- Closes a barrier's drive box to IP67 and lets its alarm out.
- Datum: the centre of the box's mouth, level with its rim. x right, y rear, z up.
- Mouth: 112 x 159 mm, corners 4 mm, narrowing downward by 1 degree a side. Round it lies a foam gasket, 5 mm wide and 4 mm thick.
- Six bosses for 3.5 mm screws, tops at z 2.5: x ±65.5, y -72, -1 and 70.
- Shaft: 16 mm, along x at y 47.5, z -18.5. On it turns a clutch from x -18.4 to 21, up to 28.5 mm in radius, and a cam from x -49 to -21, up to 19.5 mm in radius.
- Gear motor with the upright leg of its bracket: x 19.5 to 52, y -73 to 25, up to z 1.5.
- Buzzer, 2.7 kHz: x -21.2, y 10, on a board at z -40.4. Keep 10 mm free above the board.
- A 19 mm adhesive membrane will cover the sound's exit.
- Above: beams at z 8.5, over y -50.5 to -30.5 and 3.5 to 23.5. Elsewhere z 15 is free up to y 65, falling to z 6 at y 84.
- Left: pillars under the beams, x -77.5 to -62.5, over y -48 to -33 and 6 to 21.
- 20,000 a year.

The clutch rises 10 mm above the rim, but the beams leave only 8.5 mm. So the lid can't simply be a taller tray. It is a flat plate, 2.5 mm thick, with a local hood over the clutch behind the rear beam. The hood's inner radius is 30.5 mm, 2 mm clear of the gear teeth, and its top reaches z 14.5.

The plate rests on the six bosses, which squeeze the gasket from 4 to 2.5 mm, or 37.5%. Foam pushes back, and the screws are up to 71 mm apart along the sides and 131 mm across the ends. A lip 20 mm deep and 2 mm thick stiffens the plate between them and keeps the gasket in place. It is notched for the shaft.

A duct with a 10 mm bore leads from the buzzer to the membrane's seat. It is 34.5 mm long with the plate, near a quarter wave at 2.7 kHz (343 / 4 / 2,700 = 32 mm).

All this is one ABS injection moulding, with 1 degree of draft on the lip and the duct's outside.

CAD program (FreeCAD, mm):

```python
"""Drive lid. A plate on z = 0, the level of the bosses' tops, 2.5 mm above the brief's datum. Its deep lip keeps the gasket in place and stiffens it from screw to screw."""

import math

import FreeCAD as App
import Part
from FreeCAD import Vector


def tan(angle):
    return math.tan(math.radians(angle))


AXIS_Z = 36
BASE_T = 2.5
SHAFT_D = 16
WHEEL_X = 46
WHEEL_W = 10
LINING_T = 2
PLATE_T = 3
DISC = (56, 28.5, 1.5, 3.2)
LOCKNUT = (42, 7)
HUB_FLANGE = 9
HUB_X = WHEEL_X + WHEEL_W + LINING_T
PLATE_X = WHEEL_X - LINING_T - PLATE_T
LOCKNUT_X = PLATE_X - 2 * DISC[3] - LOCKNUT[1]
BOARD_X = 13
BUZZER = (11.8, -37.5)
WALL = 2.5
DRAFT = 1
BOX_R = 4
FLANGE_W = 5
ROOT_R = 0.7
GASKET_GAP = 2.5
LIP_T = 2
LIP_H = 20
DRIVE = dict(x=46, y=-47.5, w=112, l=159, h=52, ears=(-72, -1, 70), boss=8)
HOOD_R = 30.5
HOOD_GAP = 1
DUCT = (15, 10, 32)
SOUND_AT = (BOARD_X + BUZZER[0] - DRIVE["x"], BUZZER[1] - DRIVE["y"])


def drafted_block(box, grow, height):
    """The mouth of a box, grown all round and raised from z = 0, narrowing by the draft."""
    x = box["w"] / 2 - BOX_R
    y = box["l"] / 2 - BOX_R
    r = BOX_R + grow
    r_top = r - height * tan(DRAFT)
    across = Part.Face(Part.makePolygon([
        Vector(-x - r, -y, 0),
        Vector(x + r, -y, 0),
        Vector(x + r_top, -y, height),
        Vector(-x - r_top, -y, height),
        Vector(-x - r, -y, 0),
    ])).extrude(Vector(0, 2 * y, 0))
    along = Part.Face(Part.makePolygon([
        Vector(-x, -y - r, 0),
        Vector(-x, y + r, 0),
        Vector(-x, y + r_top, height),
        Vector(-x, -y - r_top, height),
        Vector(-x, -y - r, 0),
    ])).extrude(Vector(2 * x, 0, 0))
    corner = Part.makeCone(r, r_top, height, Vector(0, 0, 0), Vector(0, 0, 1), 90)
    corners = [
        corner.rotated(Vector(0, 0, 0), Vector(0, 0, 1), angle).translated(Vector(sx * x, sy * y, 0))
        for angle, sx, sy in ((0, 1, 1), (90, -1, 1), (180, -1, -1), (270, 1, -1))
    ]
    return across.multiFuse([along] + corners).removeSplitter()


def ear_span(box):
    return box["w"] + 2 * FLANGE_W + box["boss"] + 1


def ears(box):
    return [(side * ear_span(box) / 2, y) for side in (-1, 1) for y in box["ears"]]


def tab(box, y):
    """A round-ended bar from ear to ear."""
    x = ear_span(box) / 2
    r = (box["boss"] + 1) / 2
    outline = Part.Wire([
        Part.LineSegment(Vector(-x, y - r, 0), Vector(x, y - r, 0)).toShape(),
        Part.Arc(Vector(x, y - r, 0), Vector(x + r, y, 0), Vector(x, y + r, 0)).toShape(),
        Part.LineSegment(Vector(x, y + r, 0), Vector(-x, y + r, 0)).toShape(),
        Part.Arc(Vector(-x, y + r, 0), Vector(-x - r, y, 0), Vector(-x, y - r, 0)).toShape(),
    ])
    return Part.Face(outline).extrude(Vector(0, 0, WALL))


def flange(box):
    w = box["w"] + 2 * FLANGE_W
    l = box["l"] + 2 * FLANGE_W
    plate = Part.makeBox(w, l, WALL, Vector(-w / 2, -l / 2, 0))
    uprights = [e for e in plate.Edges if e.BoundBox.ZLength > WALL / 2]
    plate = plate.makeFillet(BOX_R + FLANGE_W, uprights)
    plate = plate.multiFuse([tab(box, y) for y in box["ears"]]).removeSplitter()
    for x, y in ears(box):
        plate = plate.cut(Part.makeCylinder(3.9 / 2, WALL, Vector(x, y, 0)))
    return plate


def hood(grow):
    """The room over the clutch and the wheel, above the lid's underside."""
    left = LOCKNUT_X - DRIVE["x"] - HOOD_GAP - grow
    right = HUB_X + HUB_FLANGE - DRIVE["x"] + HOOD_GAP + grow
    r = HOOD_R + grow
    above = Part.makeBox(400, 400, 100, Vector(-200, -200, 0))
    profile = Part.makePolygon([
        Vector(left - r * tan(5), 0, 0),
        Vector(left, r, 0),
        Vector(right, r, 0),
        Vector(right + r * tan(5), 0, 0),
        Vector(left - r * tan(5), 0, 0),
    ])
    body = Part.Face(profile).revolve(Vector(0, 0, 0), Vector(1, 0, 0), 360)
    rims = [e for e in body.Edges if not e.Degenerated and isinstance(e.Curve, Part.Circle)]
    body = body.makeFillet(1 + grow, rims)
    return body.translated(Vector(0, -DRIVE["y"], AXIS_Z - lid_z(DRIVE))).common(above)


def lid_z(box):
    return BASE_T + box["h"] + GASKET_GAP


# lip, drafted inside and out, with room for the shaft
lip_core = drafted_block(DRIVE, -0.2 - LIP_T, LIP_H).translated(Vector(0, 0, -LIP_H))
shaft_room = Part.makeCylinder(
    SHAFT_D / 2 + 1.5,
    DRIVE["w"],
    Vector(DRIVE["w"] / 2, -DRIVE["y"], AXIS_Z - lid_z(DRIVE)),
    Vector(-1, 0, 0),
)
lip = drafted_block(DRIVE, -0.2, LIP_H).rotated(Vector(0, 0, 0), Vector(1, 0, 0), 180)
lip = lip.cut(lip_core).cut(shaft_room)

# plate, with the inner root of the lip rounded
root_x = DRIVE["w"] / 2 - 0.2 - LIP_T / 2
root_y = DRIVE["l"] / 2 - 0.2 - LIP_T / 2
root = App.BoundBox(-root_x, -root_y, -0.1, root_x, root_y, 0.1)
lid = lip.fuse(flange(DRIVE)).removeSplitter()
lid = lid.makeFillet(ROOT_R, [e for e in lid.Edges if root.isInside(e.BoundBox)])

lid = lid.fuse(hood(WALL)).removeSplitter().cut(hood(0))

# sound duct
sound_hole = Part.makeCylinder(DUCT[1] / 2, WALL, Vector(*SOUND_AT, 0))
duct_end = Vector(*SOUND_AT, -DUCT[2])
duct = Part.makeCone(DUCT[0] / 2 - DUCT[2] * tan(DRAFT), DUCT[0] / 2, DUCT[2], duct_end).cut(
    Part.makeCone(DUCT[1] / 2 + DUCT[2] * tan(0.6), DUCT[1] / 2, DUCT[2], duct_end)
)
lid = lid.cut(sound_hole).fuse(duct).removeSplitter()

result = lid
Part.show(result)
```
